A spraying drone of 26 kg stands on two parallel skids. Each hangs on two legs.

- Legs: at 67.5 mm ahead of and behind the middle. Their clamps are 35 mm long and have a 20 mm bore. One M3 screw passes through clamp and skid at each leg, 21° off horizontal.
- Foam sleeves touch the ground. They are pushed on from the ends and begin 90 mm from the middle.
- Operators rest a full can on the filler, 240 mm ahead of the middle. The drone must not tip forward.
- Room: 600 mm long at most.
- A 3 g landing puts 191 N on each end's foam.
- Wet soil, fertiliser, knocks.
- As light as it can be; 8,000 a year.

Tipping sets the length. The support must reach past 240 mm, so the skid is 520 mm long and carries foam out to 260 mm.

The clamps fix the outside at 20 mm, which leaves the wall. At 1.5 mm the section modulus is 375 mm³. The foam's middle lies 175 mm out, 107.5 mm beyond the leg's screw, so 191 N gives 20.5 N m there. With the 3.4 mm hole near the neutral axis that is about 56 MPa, well below the 240 MPa or so at which 6061-T6 yields. The spare strength is for stones and knocks. Each skid weighs about 120 g.

Straight drawn tube needs only a saw and a drilling jig, then anodising against fertiliser. Turned-up ends would slide better over rough ground, but they need a bender and would stop the foam from being pushed on.

The model, in build123d:

```python
"""Skid. It lies along z, with its middle at the origin; the legs' screws pass along x."""

from build123d import *

CLEAR = {3: 3.4, 4: 4.5}
SKID_L = 520
LEG_D = 20
LEG_WALL = 1.5
LEG_Y = 67.5


def level(z):
    return Plane.XY.offset(z)


def disc(plane, d, *places):
    with BuildSketch(plane) as sketch:
        with Locations(*(places or [(0, 0)])):
            Circle(d / 2)
    return sketch.sketch


def tube(d, wall, z0, z1):
    with BuildSketch(level(z0)) as ring:
        Circle(d / 2)
        Circle(d / 2 - wall, mode=Mode.SUBTRACT)
    return extrude(ring.sketch, z1 - z0)


with BuildPart() as skid:
    tube(LEG_D, LEG_WALL, -SKID_L / 2, SKID_L / 2)
    extrude(disc(Plane.YZ, CLEAR[3], (0, LEG_Y), (0, -LEG_Y)), LEG_D, both=True, mode=Mode.SUBTRACT)

result = skid.part
```
